An operator's hand panel, 244 x 178 x 46 mm and 1.2 kg, needs a support that lets a standing person read it and press its keys. The support rises from a loose steel floor plate, 5 mm thick, 230 mm wide and 362 mm deep, with the operator at one of the short edges, and should hold the panel between 0.6 and 0.9 m above the floor. A separate lip, as wide as the floor plate, lies across it to keep the panel from sliding off. Somebody may lean on the far edge with 100 N, and the stand must not tip. It is carried about a stamping shop by hand; 300 are built a year.

One bent plate can be post and rest at once, so there is no joint at the top. I cut it by laser from 5 mm steel, roll a single bend with an outer radius of 65 mm, weld it to the floor plate and powder-coat it.

The rest slopes by 24 degrees toward the operator, rises to about 765 mm and is 215 mm long. With the lip 33 mm up the slope, 182 mm remain for the 178 mm panel.

The post stands 90 mm in from the operator's edge. The far edge of the rest is then some 325 mm in, still over the 362 mm floor plate, so pressing down on it can't tip the stand.

Between 165 and 495 mm height the post narrows from 230 to 152 mm, which saves about 1.4 kg. There 100 N at 0.23 m give 23 N m, or 23,000 / (152 x 5² / 6) = 36 MPa. Free edges are broken by hand, because people carry it.

The part in build123d (millimetres):

```python
"""Stand upright."""

from build123d import *

EDGE_BREAK = 0.3  # on the free cut edges
STAND_T = 5
STAND_W = 230
STAND_WAIST = 152
STAND_BEND_Z = 618
STAND_BEND_R = 65
TRAY_SLOPE = 24
TRAY_L = 215
TRAY = Pos(0, STAND_BEND_R, STAND_BEND_Z) * Rot(TRAY_SLOPE, 0, 0) * Pos(0, 0, STAND_BEND_R)


def break_edges(sheet, t, size, free):
    """Chamfers the cut edges of a sheet on both its faces. Those that free() doesn't name stay square, as in a weld seam."""
    def is_cut(edge):
        first, second = [face.normal_at(edge @ 0.5) for face in sheet.faces() if edge in face.edges()]
        return abs(first.dot(second)) < 0.1

    if size:
        chamfer([edge for edge in sheet.edges() if not edge.is_closed and edge.length > t + 0.001 and free(edge @ 0.5) and is_cut(edge)], size)


edge = EDGE_BREAK

wide, waist = STAND_W / 2, STAND_WAIST / 2
with BuildPart() as upright:
    with BuildSketch(Plane.XZ):
        with BuildLine():
            Polyline((0, STAND_T), (wide, STAND_T), (wide, 80))
            TangentArc((waist, 165), (wide, 80), tangent=(0, -1))
            Line((waist, 165), (waist, 495))
            TangentArc((waist, 495), (wide, 580), tangent=(0, 1))
            Polyline((wide, 580), (wide, STAND_BEND_Z), (0, STAND_BEND_Z))
            mirror(about=Plane.YZ)
        make_face()
    extrude(amount=STAND_T, dir=(0, 1, 0))
    revolve(upright.faces().sort_by(Axis.Z)[-1], Axis((0, STAND_BEND_R, STAND_BEND_Z), (-1, 0, 0)), 90 - TRAY_SLOPE)
    with BuildSketch(Plane(TRAY)) as tray:
        Rectangle(STAND_W, TRAY_L, align=(Align.CENTER, Align.MIN))
        fillet(tray.vertices().group_by(Axis.Y)[-1], 10)
    extrude(amount=-STAND_T)
    break_edges(upright, STAND_T, edge, lambda at: at.Z > 2 * STAND_T)

result = upright.part
```
